The flanks and tail of a tracked pool robot need one skin, which also carries the lid's hinge. Datum: x from the middle plane, y rearward from the front axle, z up from the ground.

- Stands on a ledge and takes 4.2 mm screws from below at (±156, 112, 152), (±156, 225, 174) and (±55, 363, 174).
- Hinge bracket, 2.5 mm thick, hangs under the tail from two more at x = ±30, y = 350; the shell's seats are at z = 212.5.
- Lid seam, seen from the side: from y 146, z 208 to y 335, z 254, then level round the tail. The front shell meets it along its forward upper edge.
- Opened to 100 degrees, the lid's hinge arm rests on the shell's upper edge.
- Clears the tracks, whose top falls from z = 140 at y = 0 to z = 80 at y = 341.
- The pump sucks on the inside: seams must not leak much, yet air must escape on diving.
- Sun, chlorine. 30,000 a year.

One moulding in black ASA, 2.6 mm thick, wraps both flanks and the tail, so there is no seam at the back. All eight screws come from below, so their bosses stand upright, parallel to the draw, and nothing shows outside.

Suction would pull water through plain butt seams. A 1.8 mm thick lip therefore runs along the upper edge from y = 60 back, rooted 4.5 mm behind the shell and reaching 3.5 mm behind the lid and front shell, with 0.1 mm between. Ahead of y = 60 the shell's tip has no lip: about 55 mm of seam on each side stays a plain butt, 0.6 mm wide. That is some 65 mm² in all, under 2% of the 168 x 24 mm intake in the robot's floor. At the tail the same lip stops the hinge arm when the lid is open. Two 2 mm notches at x = ±60 let trapped air out.

The lower edge dips to about z = 133 near y = 137, some 15 mm above the track there. Along it runs a raised band about 9 mm high, which stands 0.7 mm proud so that it draws from the mould.

The part in CadQuery (millimetres):

```python
"""Rear shell."""

import math
import cadquery as cq

DRAFT = 0.6
LEDGE_LOW, LEDGE_HIGH = 152, 174
SKIRT_SCREWS = [(s * x, y, z) for s in (1, -1) for x, y, z in ((156, 112, LEDGE_LOW), (156, 225, LEDGE_HIGH), (55, 363, LEDGE_HIGH))]
WALL, SEAM = 2.6, 0.3
LAP, LIP, LIP_REACH, LIP_ROOT = 0.1, 1.8, 3.5, 4.5  # a lip lies behind each seam, this close, thick and wide
SKIRT_BAND = (9, 0.7)  # height of the band along the skirt, and how far it stands proud, so that it draws from the mould
HULL = [
    [(0, -47, 80), (55, -46, 80), (102, -41, 80), (136, -33, 80), (154, -14, 80), (166, 25, 80), (176, 80, 80), (181, 126, 80), (173, 165, 80), (171, 230, 80), (164, 308, 80), (129, 348, 80), (68, 374, 80), (0, 378, 80)],
    [(0, -44, 118), (55, -43, 118), (100, -38, 118), (134, -30, 118), (153, -12, 120), (163, 25, 124), (171, 80, 127), (175, 126, 128), (167, 165, 134), (164, 230, 146), (155, 303, 160), (121, 340, 166), (64, 365, 168), (0, 369, 168)],
    [(0, -37, 146), (52, -36, 146), (90, -30, 146), (125, -21, 146), (151, -6, 148), (160, 28, 154), (164, 80, 159), (168, 126, 165), (160, 165, 173), (157, 230, 187), (147, 302, 202), (115, 336, 207), (60, 357, 210), (0, 360, 210)],
    [(0, -32, 162), (50, -30, 162), (86, -21, 162), (114, -11, 162), (137, 5, 165), (148, 33, 171), (153, 82, 175), (160, 126, 181), (154, 165, 189), (151, 229, 203), (142, 300, 216), (111, 333, 221), (58, 352, 224), (0, 356, 224)],
    [(0, -22, 182), (48, -20, 182), (83, -11, 182), (108, 0, 184), (128, 15, 188), (139, 39, 194), (145, 84, 202), (149, 127, 206), (147, 166, 213), (143, 226, 227), (134, 299, 239), (105, 330, 245), (54, 343, 250), (0, 346, 250)],
    [(0, -6, 208), (45, -4, 208), (78, 4, 208), (101, 14, 208), (122, 28, 212), (134, 50, 222), (137, 90, 232), (136, 131, 239), (135, 168, 245), (132, 222, 254), (124, 295, 265), (97, 323, 266), (48, 333, 267), (0, 336, 267)],
    [(0, 20, 245), (40, 21, 245), (70, 26, 243), (92, 35, 240), (111, 46, 244), (121, 67, 252), (122, 103, 259), (123, 139, 265), (122, 172, 269), (120, 218, 274), (114, 282, 277), (87, 307, 277), (42, 315, 277), (0, 317, 277)],
    [(0, 52, 267), (32, 53, 267), (56, 57, 266), (75, 63, 265), (88, 73, 267), (96, 90, 271), (99, 115, 276), (99, 143, 279), (98, 171, 281), (94, 206, 282), (84, 245, 281), (64, 266, 282), (33, 276, 282), (0, 277, 282)],
    [(0, 90, 283), (18, 91, 283), (33, 94, 282), (45, 99, 282), (53, 107, 282), (57, 119, 283), (58, 135, 284), (58, 151, 285), (57, 169, 285), (54, 190, 285), (48, 211, 285), (36, 223, 285), (19, 229, 285), (0, 230, 285)],
    [(0, 126, 286), (6, 126, 286), (12, 127, 286), (17, 130, 286), (21, 134, 286), (23, 140, 286), (24, 147, 286), (24, 154, 286), (23, 161, 286), (22, 168, 286), (19, 175, 286), (13, 180, 286), (7, 183, 286), (0, 183, 286)],
]
SHOULDER_RING, SHOULDER = 3, [(0, 0)] * 8 + [(11, 0), (11, 0), (11, 1), (7, 7), (3, 10), (0, 10)]  # below this ring flanks and tail step out by (x, y)
SEAM_KNOT = (146, 208)
WHEEL_ARCH = [(-70, 92), (-35, 93, 14), (-14, 132, 40), (14, 143, 40), (47, 146)]
FLANK_TIP = [(42, 156, 4), (26, 163, 2), (129, 183, 6)]
SKIRT = [(137, 132, 20), (298, 167, 30), (410, 171)]
LID_CORNER = (335, 254)
LID_TAIL = (410, 254)
FLANK_SIDE = [WHEEL_ARCH[-1], *SKIRT, LID_TAIL, LID_CORNER, SEAM_KNOT, *FLANK_TIP[::-1]]
LEDGE_END = 60
NECK_WALL = 2.5
BASE_Z, BASE_SCREWS = 210, [(x, 350) for x in (30, -30)]
BIG = (3.2, 4.6, 8.4)


def tan(degrees):
    return math.tan(math.radians(degrees))


def outline(work, corners, inset=0):
    """A closed line through corners (u, v) or (u, v, radius), drawn in by inset."""
    points = [cq.Vector(c[0], c[1]) for c in corners]
    hand = math.copysign(1, sum(a.cross(b).z for a, b in zip(points, points[1:] + points[:1])))
    turns = []
    for k, point in enumerate(points):
        come, go = (point - points[k - 1]).normalized(), (points[(k + 1) % len(points)] - point).normalized()
        angle = math.atan2(come.cross(go).z, come.dot(go))
        tip = point + cq.Vector(-come.y - go.y, come.x + go.x) * (hand * inset / (1 + come.dot(go)))
        radius = sum(corners[k][2:]) and max(corners[k][2] - inset * hand * math.copysign(1, angle), 0.3)
        reach = radius * math.tan(abs(angle) / 2)
        turns.append([tip - come * reach, tip + (go - come).normalized() * (radius / math.cos(angle / 2) - radius), tip + go * reach] if radius else [tip])
    work = work.moveTo(turns[-1][-1].x, turns[-1][-1].y)
    for turn in turns:
        work = work.lineTo(turn[0].x, turn[0].y)
        if len(turn) == 3:
            work = work.threePointArc(turn[1], turn[2])
    return work.close()


def across(corners, half=250, inset=0):
    """A side outline (y, z) extruded across the robot."""
    return outline(cq.Workplane("YZ"), corners, inset).extrude(half, both=True)


def rod(at, start, end, d, draft):
    """A round of diameter d at start; with draft it narrows toward end."""
    length = end - start
    return cq.Workplane(obj=cq.Solid.makeCone(d / 2, d / 2 - length * tan(draft), length, cq.Vector(*at, start)))


def pilot(at, mouth, end, screw):
    """The cored hole for a thread-forming screw, with its lead-in."""
    return rod(at, mouth, end, screw[0] + 0.15, DRAFT).union(rod(at, mouth, mouth + 0.6, screw[0] + 1, 45))


def boss(at, tip, root, screw):
    return rod(at, tip, root, screw[2], -DRAFT).cut(pilot(at, tip, root, screw))


def blend(points, steps, closed):
    """Points along the cubic B-spline of these control points."""
    row = [points[-1], *points, *points[:2]] if closed else [points[0] * 2 - points[1], *points, points[-1] * 2 - points[-2]]
    curve = [(a * (1 - t) ** 3 + b * (3 * t**3 - 6 * t * t + 4) + c * (3 * t * (1 + t - t * t) + 1) + d * t**3) / 6
             for a, b, c, d in zip(row, row[1:], row[2:], row[3:]) for t in (k / steps for k in range(steps))]
    return curve if closed else curve + points[-1:]


def sections(grid, inset):
    """Closed curves through rows of points, each drawn in by inset against its shift."""
    return [
        cq.Wire.assembleEdges([cq.Edge.makeSpline([p - shift * inset for p, shift in row], periodic=True, parameters=list(range(len(row) + 1)))])
        for row in grid
    ]


def patched(body):
    """The same body; each free-form face of one span is parted into cubic patches, which are quicker to trim."""
    for surface in [face._geomAdaptor() for face in body.Faces() if face.geomType() == "BSPLINE"]:
        surface.IncreaseDegree(max(surface.UDegree(), 3), max(surface.VDegree(), 3))
        if surface.NbUKnots() == 2:
            surface.InsertUKnot((surface.UKnot(1) + surface.UKnot(2)) / 2, 1, 0)
        if surface.NbVKnots() == 2:
            surface.InsertVKnot((surface.VKnot(1) + surface.VKnot(2)) / 2, 1, 0)
    return body


def mitre(a, b):
    """The shift that moves two faces with these normals out by 1."""
    return (a + b) / (1 + a.dot(b))


def level(shifts):
    """The shifts of an end ring, made alike in z so that it stays flat."""
    return [cq.Vector(s.x, s.y, sum(s.z for s in shifts) / len(shifts)) for s in shifts]


def net(halves):
    """Points on the smooth surface over half rings of control points, three rows to a ring."""
    rings = [blend([cq.Vector(-p.x, p.y, p.z) for p in half[:0:-1]] + half[:-1], 2, True) for half in halves]
    return list(zip(*(blend(list(column), 3, False) for column in zip(*rings))))


def normals(grid):
    last, count = len(grid) - 1, len(grid[0])
    return [[(row[(j + 1) % count] - row[j - 1]).cross(grid[min(i + 1, last)][j] - grid[max(i - 1, 0)][j]).normalized() for j in range(count)] for i, row in enumerate(grid)]


def hull_bands():
    """Skirt, shoulder and dome, each as rows of points with their outward shifts; they meet in two creases."""
    crease = 3 * SHOULDER_RING
    skirt = net([[cq.Vector(p) + cq.Vector(step) for p, step in zip(half, SHOULDER)] for half in HULL])[:crease + 1]
    dome = net([[cq.Vector(p) for p in half] for half in HULL])[crease + 1:]
    bands = [skirt, [skirt[-1], dome[0]], dome]
    shifts = [normals(band) for band in bands]
    for lower, upper in zip(shifts, shifts[1:]):
        lower[-1] = upper[0] = [mitre(a, b) for a, b in zip(lower[-1], upper[0])]
    shifts[0][0], shifts[-1][-1] = level(shifts[0][0]), level(shifts[-1][-1])
    return [[list(zip(*row)) for row in zip(band, shift)] for band, shift in zip(bands, shifts)]


def hull(inset=0):
    """The robot's whole outer body, drawn in by inset; this shell is cut from it."""
    bands = [sections(band, inset) for band in hull_bands()]
    sides = [face for band in bands for face in cq.Solid.makeLoft(band).Faces() if face.geomType() != "PLANE"]
    faces = [cq.Face.makeFromWires(bands[0][0]), *sides, cq.Face.makeFromWires(bands[-1][-1])]
    return cq.Workplane(obj=patched(cq.Solid.makeSolid(cq.Shell.makeShell(faces)).fix()))


def lapped(body, region, band):
    """The wall of body within region. Within band a lip lies behind it, and runs on behind the neighbouring piece."""
    wall = body().intersect(region).union(body(WALL + LAP).intersect(band))
    wall = wall.cut(body(WALL).cut(band))
    return wall.cut(body(WALL + LAP + LIP))


FLANK_TOP = [FLANK_TIP[1][:2], FLANK_TIP[2], SEAM_KNOT, LID_CORNER, LID_TAIL, (LID_TAIL[0], 100), (FLANK_TIP[1][0], 100)]


def flank_lip():
    """It lies behind the front shell's lower edge and the lid's rim; a notch in each corner of the tail lets the air out."""
    reach = cq.Workplane("XY", origin=(0, (LEDGE_END + 400) / 2, 160)).rect(400, 400 - LEDGE_END).extrude(140)
    notches = cq.Workplane("XY", origin=(0, 350, 160)).pushPoints([(60, 0), (-60, 0)]).rect(2, 100).extrude(140)
    return across(FLANK_TOP, inset=-LIP_REACH).cut(across(FLANK_TOP, inset=LIP_ROOT)).intersect(reach).cut(notches)


def skirt_band():
    height, proud = SKIRT_BAND
    knee, rise, tail = (corner[:2] for corner in SKIRT)
    side = [(knee[0] - 40, knee[1] + 5), (knee[0] + 6, knee[1] + height - 2, 20), (rise[0], rise[1] + height, 30), (tail[0], tail[1] + height), (tail[0], 100), (knee[0] - 40, 100)]
    return hull(-proud).intersect(across(side).intersect(across(FLANK_SIDE, inset=SEAM))).cut(hull(WALL / 2))


def make_rear_shell():
    region = across(FLANK_SIDE, inset=SEAM)
    shell = lapped(hull, region, flank_lip()).union(skirt_band())
    seats = [*SKIRT_SCREWS, *((x, y, BASE_Z + NECK_WALL) for x, y in BASE_SCREWS)]
    bosses = cq.Workplane()
    for x, y, z in seats:
        bosses = bosses.union(boss((x, y), z, z + 60, BIG))
    return shell.union(bosses.intersect(region).intersect(hull(WALL / 2)))


result = make_rear_shell()
```
